Holds a cleaning station's clean and dirty water apart, and is carried to the sink. Origin: centre of its underside; y back, z up, mm.
- At least 1.5 L clean; dirty half under 6 kPa suction.
- Well: 128.4 × 216.4 inside at z 146.8, narrowing downward by 0.6°. Above z 150: x ±71, y −111 to 119.
- Ports push up 4.6 with lip seals for 15.6 bores: clean (−25, −27), dirty (17, 28), air (41, 86).
- Ring floats, bore 20.8: (−42, −77) rises 15; (41, 86) rises 126.
- Lid gasket lands at z 161.8, round both halves. In each half, three struts of the lid, at y −55, 0 and 55, prop the divider and the long wall apart against the suction. Hinge pins: 2 across, x ±50 to ±58, y 110.3, z 169.7.
- Handle stubs: 5 across, flats 3.6, x ±63.5 to ±68, y 21, z 162; 45 N.
- Latch catch in front: 24 wide, top at z 152.9.
- 60,000 a year.

With the handle's pivots on a line across the tank, I run the divider from front to back. Filling one half then doesn't shift the weight fore or aft. To the brim, the clean half holds 1.9 L. The dirty half holds 1.65 L up to the mouths of its two pipes; anything above them would run out through the ports.

It is one ABS moulding, open at the top, with 2.7 mm walls. The divider is 4.8 mm thick at its foot and about 2 mm at the top, which is the draft that two deep cores need. The dirty and air ports continue as pipes up to z 147, so dirty water can't run out when the tank is lifted. The clean port gets a short seat for a valve. One pipe and a separate post are 19.6 mm across, so they guide the floats with about 0.6 mm to spare on each side at the foot, and more higher up.

Side cores form the pin holes, the notch for the latch and slanted keyholes, through which the flatted stubs enter at one angle only.

The part in build123d (millimetres):

```python
"""Tank. Clean water at -x and dirty water at +x,  so that either hangs under the handle; the band that shows is the front half of its rim. The centre of its underside lies at (105, 47, 148) here."""

import math
from build123d import *

DRAFT, RIB_DRAFT = 1, 0.6
SIDES = 1, -1  # +x and -x
LEAD_IN = 0.4  # the chamfer at the mouth of a seat
RIGHT_TOP = 298
LID_TOP = 320
TANK_TOP, TANK_SEAM, TANK_CORNER = (34, 176, -64, 166), 310, 15
TANK_X = (TANK_TOP[0] + TANK_TOP[1]) / 2
HANDLE_Y = 68
HANDLE_R = 11
LATCH_WIDE = 37
STUB_D = 5
STUB_FLATS = 3.6
KEY_SLANT = 36
TANK_BODY, TANK_FLOOR, DIVIDER_T = (42, 168, -60, 154), 148, 4.8
TANK_HINGE = (157.3, 317.7)
TANK_LUG = 51
TANK_WALL = 2.6
TANK_PORTS = [(80, 20), (122, 75), (146, 133)]
PORT_BORE = 15.6
FLOATS, FLOAT_HIGH, FLOAT_RISE, PIPE_D, PIPE_TOP = [(63, -30), TANK_PORTS[2]], 10, (15, 126), 19.6, 295
FLOAT_Z = TANK_FLOOR + 2.4
REED_Z = [FLOAT_Z + FLOAT_HIGH / 2 + rise for rise in FLOAT_RISE]  # heights of the risen floats' middles, where reed sensors on the well feel their magnets
CUT = Mode.SUBTRACT
ALONG_X = Plane.YZ.location  # lays an outline in (y, z) and its height along +x


def slope(angle):
    return math.tan(math.radians(angle))


def facing_up(wire):
    face = Face(wire)
    return face if face.normal_at().Z > 0 else -face


def outline(*corners, r=0):
    """A polygon; a corner's third number, or else r, rounds it."""
    face = facing_up(Wire.make_polygon([c[:2] for c in corners]))
    for corner in corners:
        if radius := corner[2] if len(corner) > 2 else r:
            face = face.fillet_2d(radius, [face.vertices().sort_by_distance((*corner[:2], 0))[0]])
    return facing_up(face.outer_wire())


def rect(x0, x1, y0, y1, r=0):
    return outline((x0, y0), (x1, y0), (x1, y1), (x0, y1), r=r)


def disc(x, y, d):
    return Face(Wire.make_circle(d / 2, Plane((x, y, 0))))


def grown(face, by):
    return facing_up(face.outer_wire().offset_2d(by, kind=Kind.INTERSECTION)) if by else face


def pad(face, z0, z1, draft=DRAFT):
    """An outline extruded from z0 to z1, narrowing by the draft; a negative draft widens it."""
    if draft < 0:
        return pad(grown(face, abs(z1 - z0) * slope(-draft)), z1, z0, -draft)
    height = (0, 0, abs(z1 - z0))
    solid = Solid.extrude_taper(face, height, draft) if draft else Solid.extrude(face, height)
    return Pos(0, 0, z0) * (solid if z1 > z0 else solid.mirror(Plane.XY))


def block(x0, x1, y0, y1, z0, z1, r=0, draft=0):
    return pad(rect(x0, x1, y0, y1, r), z0, z1, draft)


def post(x, y, d, z0, z1, draft=0):
    """A round boss or hole of diameter d at z0."""
    base = Plane((x, y, z0), x_dir=(1, 0, 0), z_dir=(0, 0, 1 if z1 > z0 else -1))
    if draft:
        return Solid.make_cone(d / 2, d / 2 - abs(z1 - z0) * slope(draft), abs(z1 - z0), base)
    return Solid.make_cylinder(d / 2, abs(z1 - z0), base)


def rib(a, b, thick, z0, z1, draft=RIB_DRAFT):
    angle = math.degrees(math.atan2(b[1] - a[1], b[0] - a[0]))
    return Pos(*a) * Rot(0, 0, angle) * block(0, math.dist(a, b), -thick / 2, thick / 2, z0, z1, 0, draft)


def across_x(face, x0, x1, draft=0):
    """An outline in (y, z) extruded along x."""
    return ALONG_X * pad(face, x0, x1, draft)


def across_y(face, y0, y1, draft=0):
    """An outline in (x, z) extruded along y."""
    return Plane.XZ.location * pad(face, -y0, -y1, draft)


def lead_in(x, y, d, z, way):
    """The chamfer at the mouth of a hole that runs from z upward (1) or downward (-1)."""
    return post(x, y, d + 2 * LEAD_IN, z, z + way * (LEAD_IN + 0.1), 45)


def inset(box, by):
    return box[0] + by, box[1] - by, box[2] + by, box[3] - by


def tank_cores():
    """The handle's keyhole and the lid's pin hole on each side, and the notch that the latch's catch enters."""
    keyhole = Pos(HANDLE_Y, TANK_SEAM) * Rot(0, 0, -KEY_SLANT) * (disc(0, 0, STUB_D + 0.2) + rect(0, 13, -STUB_FLATS / 2 - 0.15, STUB_FLATS / 2 + 0.15)).face()
    hollow = Pos(HANDLE_Y, TANK_SEAM) * outline((-6.6, -9.8), (6.6, -9.8), (-0.4, -4.3), (-5.8, -4.3), r=0.8)
    pins = [[*(across_x(face, TANK_X + s * 63.2, TANK_X + s * 110) for face in (keyhole, hollow)), across_x(disc(*TANK_HINGE, 2), TANK_X + s * (TANK_LUG - 4), TANK_X + s * (TANK_LUG + 4.5)),
             across_x(disc(*TANK_HINGE, 4.6), TANK_X + s * (TANK_LUG + 4.5), TANK_X + s * 110)] for s in SIDES]
    return *pins, [across_y(rect(TANK_X - 16, TANK_X + 16, RIGHT_TOP - 1, RIGHT_TOP + 3), TANK_BODY[2], -100, -DRAFT)]


pierced = True

low, top = RIGHT_TOP + 0.3, TANK_SEAM - 0.2
x0, x1, y0, _ = TANK_TOP
y, z = TANK_HINGE
with BuildPart() as tank:
    band = pad(outline((x0, y0, TANK_CORNER), (x1, y0, TANK_CORNER), (x1, HANDLE_Y - 4), (x0, HANDLE_Y - 4)), low, top, RIB_DRAFT)
    add(band.cut(across_x(disc(HANDLE_Y, TANK_SEAM, 2 * HANDLE_R + 1.2), 0, 200), block(x0 + 2.2, x1 - 2.2, y0 + 2.2, HANDLE_Y - 15, top, low + 2.2, 5, RIB_DRAFT) &
                 block(x0 + 2.1, x1 - 2.1, y0 + 2.1, 100, top, low, TANK_CORNER - 2.1, RIB_DRAFT),
                 block(TANK_X - LATCH_WIDE / 2 - 0.4, TANK_X + LATCH_WIDE / 2 + 0.4, -80, y0 + 2.3, low - 1, top + 1, 0, -DRAFT)))
    add([block(*TANK_BODY, low, TANK_FLOOR, 11, RIB_DRAFT), block(*TANK_BODY, low, top, 11, RIB_DRAFT), block(TANK_X - 15, TANK_X + 15, y0 + 2.2, y0 + 5, low, low + 5.5, 0, DRAFT)])
    for s in SIDES:
        add(block(TANK_X + s * 64.9 - 2.1, TANK_X + s * 64.9 + 2.1, 50, 80, low, LID_TOP, 0, RIB_DRAFT)
            & across_x(outline((HANDLE_Y - 9, low), (HANDLE_Y + 9, low), (HANDLE_Y + 5, TANK_SEAM + 6.5, 3), (HANDLE_Y - 6, TANK_SEAM + 6.5, 4.5)), 0, 200))
        add(block(TANK_X + s * TANK_LUG - 3, TANK_X + s * TANK_LUG + 3, 140, 170, low, 330, 0, RIB_DRAFT)
            & across_x(outline((y - 5, low), (y + 2.9, low), (y + 2.5, z + 2.5, 2.4), (y - 2.4, z + 2.5, 2.4), (y - 2.6, top), (y - 4.8, top)), 0, 200))
    room = block(*inset(TANK_BODY, TANK_WALL), top, TANK_FLOOR + 2.4, 11 - TANK_WALL, RIB_DRAFT)
    add(room.cut(rib((TANK_X, -100), (TANK_X, 200), DIVIDER_T, TANK_FLOOR, top + 1, 0.5)), mode=CUT)
    add([post(x, y, PIPE_D, TANK_FLOOR + 1, PIPE_TOP, 0.5) for x, y in TANK_PORTS[1:]] + [post(*TANK_PORTS[0], PIPE_D, TANK_FLOOR + 1, TANK_FLOOR + 11, DRAFT),
         post(*FLOATS[0], PIPE_D, TANK_FLOOR + 1, REED_Z[0] + 13, 2)])  # standpipes, valve seat and the float's post
    add([post(x, y, PORT_BORE, TANK_FLOOR, top, 0.5) for (x, y), top in zip(TANK_PORTS, (TANK_FLOOR + 6, PIPE_TOP + 1, PIPE_TOP + 1))]
        + [lead_in(x, y, PORT_BORE, TANK_FLOOR, 1) for x, y in TANK_PORTS] + [post(*TANK_PORTS[0], 14.1, TANK_FLOOR + 6, TANK_FLOOR + 12, 0.5), post(*FLOATS[0], PIPE_D - 4, TANK_FLOOR, REED_Z[0] + 11, 2)], mode=CUT)
    if pierced:
        add([core for cores in tank_cores() for core in cores], mode=CUT)

result = tank.part
```
